A motor driver board in our field robot sheds its heat into an aluminium heat sink below it. The sink's flat top is 30 x 49 mm. Two M3 screws, on the centre line of its width and 39 mm apart, pull the board down onto it. We need whatever goes between the two.

The board's underside carries bare copper at up to 12.6 V and isn't perfectly flat, and the sink is a conductor. Each of the board's two motor channels carries up to 4.3 A. The joint sees vibration from rough ground, and it must come apart for repair without cleaning off paste. There are five such boards in the one robot that we build.

The joint has to pass heat, block current and even out a board that isn't flat. Heat-conducting silicone sheet does all three, where bare metal contact would short the copper and paste would have to be cleaned off at each repair.

I choose 0.5 mm: thick enough to give under the screws and fill the hollows, and thin because every tenth adds to the heat's path.

The outline is the sink's own 30 x 49 mm, so that it covers the sink's top but for the screw holes and the very corners. Two 3.4 mm holes, 39 mm apart, let the M3 screws through, and they also keep the pad in place under vibration. The corners have a 1 mm radius.

Five pieces don't pay for a cutting die, so the laser cuts them from sheet.

CAD program (CadQuery, mm):

```python
"""Thermal pad."""

import cadquery as cq

CLEAR = {2.5: 2.9, 3: 3.4, 4: 4.5, 5: 5.5}
SINK_W = 30
SINK_L = 49
SINK_PITCH = 39
PAD_T = 0.5
SIDES = (-1, 1)

SINK_SCREWS = [(0, s * SINK_PITCH / 2) for s in SIDES]

pad = (
    cq.Workplane("XY")
    .rect(SINK_W, SINK_L)
    .extrude(PAD_T)
    .edges("|Z")
    .fillet(1)
    .cut(
        cq.Workplane("XY")
        .pushPoints(SINK_SCREWS)
        .circle(CLEAR[3] / 2)
        .extrude(PAD_T)
    )
)

result = pad
```
